- Job: the rubbing part of a small brake that slows the swinging shin of an artificial leg.
- It grips a ground steel bolt, 11.96 mm across, with 0.5 to 2 N m as the fitter sets it. It runs dry.
- It sits in a steel clamp 8 mm thick, bored 14 mm and 17.5 mm across. The clamp has a 2 mm slit on one side and is drawn shut by a sprung screw.
- From the far face a bronze pilot, 13.6 mm across, enters the clamp's bore by 1.5 mm.
- On the near side a steel hub, 20 mm across, lies 1.4 mm from the clamp. It pushes sideways now and then, and needs 0.4 mm of play.
- The bolt turns about 60° in it at a normal step, and up to 123°.

The maker needs 120 a year.

Phenolic laminate rubs dry on ground steel without seizing, and it can be turned and reamed from rod, so no moulded lining is needed for 120 a year.

The sleeve is 13.96 mm outside, which leaves a thin glue gap in the clamp. It is 6.3 mm long, so it ends 0.2 mm short of the bronze pilot and never carries the pilot's push.

The bore is 11.94 mm, 0.02 mm under the bolt. The lining springs open over the bolt and so beds all round, not along two lines. A 2 mm slit in line with the clamp's lets it close as it wears.

A flange 1 mm thick and 17.5 mm across covers the clamp's face. The hub then rubs on laminate instead of steel, with the 0.4 mm of play left. The bore's edges are chamfered 0.3 mm.

CAD program (build123d, mm):

```python
"""Friction lining. Its flange takes the side thrust of the steel hub."""

from build123d import *

RUNNING = 0.04
BUSH_CHAMFER = 0.3
BOLT_D = 12
BUSH_BORE = 12.2
SLIT = 2
LINING_D = 14
LINING_LENGTH = 6.3
LINING_FLANGE_T = 1
CLAMP_D = 17.5
LINING_BORE = BOLT_D - RUNNING - 0.02  # it springs over the bolt, and beds all round
UP = (Align.CENTER, Align.CENTER, Align.MIN)
DOWN = (Align.CENTER, Align.CENTER, Align.MAX)


def flanged_bush(outside, length, flange_d, flange_t, bore=BUSH_BORE, liner=None):
    """For the bolt, with play for glue round the sleeve; the flange stands on z = 0, the clamp's near face. This part has no liner."""
    with BuildPart() as bush:
        Cylinder(flange_d / 2, flange_t, align=UP)
        Cylinder((outside - RUNNING) / 2, length, align=DOWN)
        Hole(bore / 2)
        if liner:
            with Locations((0, 0, flange_t)):
                Hole(liner.outside / 2, liner.length)
        ends = bush.edges().filter_by(GeomType.CIRCLE).group_by(Axis.Z)
        chamfer([*ends[0], ends[-1].sort_by(SortBy.RADIUS)[0]], BUSH_CHAMFER)
    return bush.part


with BuildPart() as lining:
    add(flanged_bush(LINING_D, LINING_LENGTH, CLAMP_D, LINING_FLANGE_T, LINING_BORE))
    Box(CLAMP_D, SLIT, 3 * LINING_LENGTH, align=(Align.MIN, Align.CENTER, Align.CENTER), mode=Mode.SUBTRACT)

result = lining.part
```
